We need a member that carries load from a front post of a robot's chassis out to the two lugs of a wheel rocker.

X runs outward from the robot's middle, and heights are above the 6 mm base plate, which can be slotted. The post is 30 mm thick, centred at X 135, and 240 mm high. The lugs are 12 mm thick and 42 mm high, centred at X 211.8 and 292.2. Their front edges butt against your rear face. Everything here is weldable steel.

The rocker's arm, 12 mm thick and centred at X 252, crosses over your part with its underside 27 mm up. It swings 3 degrees each way about a pin 35 mm behind your part's middle. Each lug pushes up with 1.2 kN at worst. Yearly need: 600.

An upright plate carries this load best, since it bends in its own plane. I cut it from 10 mm S235 by laser and weld it to post, lugs and base plate.

The arm decides the weakest place. A notch 28 mm wide and 20 mm deep lets it through with 8 mm on each side. Its floor is 22 mm up, 5 mm under the arm, and the swing uses about 2 mm of that. The outer lug's 1,200 N acts 54 mm beyond the notch's inner edge, so the stress there is 65 N·m / (10 x 22² / 6 mm³) = 80 MPa, a third of yield.

The plate is as high as the lugs where they stand, so their front edges are backed over their full height. Toward the post it rises to 90 mm, which gives a long weld. A 30 mm tab locates it in the base plate.

The part in FreeCAD (millimetres):

```python
"""Outrigger. Takes a front post's load out to both lugs of a rocker. X runs across the robot from its middle, Y up from the base plate."""

import FreeCAD as App
import Part
from FreeCAD import Vector

BASE_Z = 34
BASE_T = 6
FLOOR_Z = BASE_Z + BASE_T
POST_X = 135
POST_D = 30
TAB_L = 30
OUTRIGGER_T, OUTRIGGER_H, OUTRIGGER_TAB, OUTRIGGER_NOTCH = 10, 90, 180, (28, 20)  # from a front post to a rocker's lugs; the notch's width and depth
WHEEL_W = 60
TRACK = 580
WHEEL_GAP = 14
ROCKER_T = 12
PIVOT_Z = 60
FLANGE_X = TRACK / 2 - WHEEL_W / 2 - WHEEL_GAP
ROCKER_X = FLANGE_X + ROCKER_T / 2
BOSS_L = 64
BUSH_FLANGE = 2
LUG_T = 12
LUG_R = 22
LUG_GAP = BOSS_L + 2 * BUSH_FLANGE + 0.4  # the lugs are welded on a gauge of this length
BOTH = (-1, 1)

start, top = POST_X + POST_D / 2, PIVOT_Z + LUG_R - FLOOR_Z
inner, outer = (ROCKER_X + s * (LUG_GAP / 2 + LUG_T) for s in BOTH)
z = -OUTRIGGER_T / 2

points = [(start, 0), (outer, 0), (outer, top), (inner, top), (start + OUTRIGGER_T, OUTRIGGER_H), (start, OUTRIGGER_H), (start, 0)]
profile = Part.makePolygon([Vector(x, y, z) for x, y in points])
outrigger = Part.Face(profile).extrude(Vector(0, 0, OUTRIGGER_T))

tab = Part.makeBox(TAB_L, 2 * (BASE_T - 1), OUTRIGGER_T, Vector(OUTRIGGER_TAB - TAB_L / 2, 1 - BASE_T, z))
outrigger = outrigger.fuse(tab).removeSplitter()

width, depth = OUTRIGGER_NOTCH
notch = Part.makeBox(width, 2 * depth, OUTRIGGER_T + 2, Vector(ROCKER_X - width / 2, top - depth, z - 1))
notch = notch.makeFillet(5, [e for e in notch.Edges if e.BoundBox.ZLength > OUTRIGGER_T])
outrigger = outrigger.cut(notch)

result = outrigger
Part.show(result)
```
